- This is the cross plate of a sliding fork that tensions a vehicle's track.
- Datum: the idler axle's height and the track's middle plane; x across, y up.
- In front: two side plates, 10 mm thick and 100 mm high, centred at x = ±44.65. Each can push to the rear with 4.1 kN, and carries 1 kN down at the axle, 98 mm in front.
- Behind: two slide rods at (±31, −10), with 20 mm spigots 11 mm long. A spring round each rod pushes forward with 920 N.
- Behind: an M16 stud at (0, 30). Its nuts stop the fork and then take up to 8.2 kN, as fire may slacken the springs.
- Fire heat, mud, water.
- Number: 60 a year.

With the fork on its stop, the plate is a short beam: 4.1 kN comes in at each side plate and 8.2 kN leaves at the stud. Over the 89.3 mm span that bends it with 8200 × 89.3 / 4 = 183 N m.

I take 16 mm stainless 304. Beside the stud's hole 84 mm of height remain, so at 12 mm the section modulus would be 84 × 12² / 6 = 2016 mm³ and the stress 91 MPa, a little under half of yield when cold. But it is fire that slackens the springs, and at 300 °C 304 yields at about 110 MPa, so 91 MPa is over four fifths of that. The stud's height and the wheel's downward load also tip the plate, which could use up more than the rest.

So 12 mm is too thin for a fire. At 16 mm the section modulus is 84 × 16² / 6 = 3584 mm³ and the stress 51 MPa, a little under half of the hot yield. The tipping can still use up much of the rest; a pull test with the fork at 300 °C has to confirm it.

The extra 4 mm lie toward the rear. I ask the rods' designer for spigots 15 mm long instead of 11. The springs lose 4 mm of room, so I ask their designer to make them 4 mm shorter when free, at the same rate; each then still pushes with 920 N.

The outline is 116 × 100 mm. The height matches the side plates, and the width leaves about 8 mm outside each for a fillet weld.

The laser cuts the outline and the two 20.2 mm holes, which locate the rods' spigots for welding. Each hole reaches 1.5 mm under a side plate, so the spigots are welded and ground flush before the side plates go on. The stud's hole is drilled and tapped M16, so the thread holds the stud square before it is welded.

CAD program (FreeCAD, mm):

```python
"""Fork back."""

import FreeCAD as App
import Part
from FreeCAD import Vector

SLIP = 0.2  # play of a spigot that is welded into its hole
FORK_BACK = (116, 100, 16)  # width, height and thickness; 12 mm would be too thin at 300 C
SLIDE_RODS = [(-31, -10), (31, -10)]
STUD_AT = (0, 30)
STUD = (16, 170)
PIN_SPIGOT = 20

width, height, thickness = FORK_BACK
piece = Part.makeBox(width, height, thickness, Vector(-width / 2, -height / 2, 0))
holes = [Part.makeCylinder((PIN_SPIGOT + SLIP) / 2, thickness, Vector(x, y, 0)) for x, y in SLIDE_RODS]
holes.append(Part.makeCylinder(STUD[0] / 2, thickness, Vector(*STUD_AT, 0)))

result = piece.cut(holes)
Part.show(result)
```
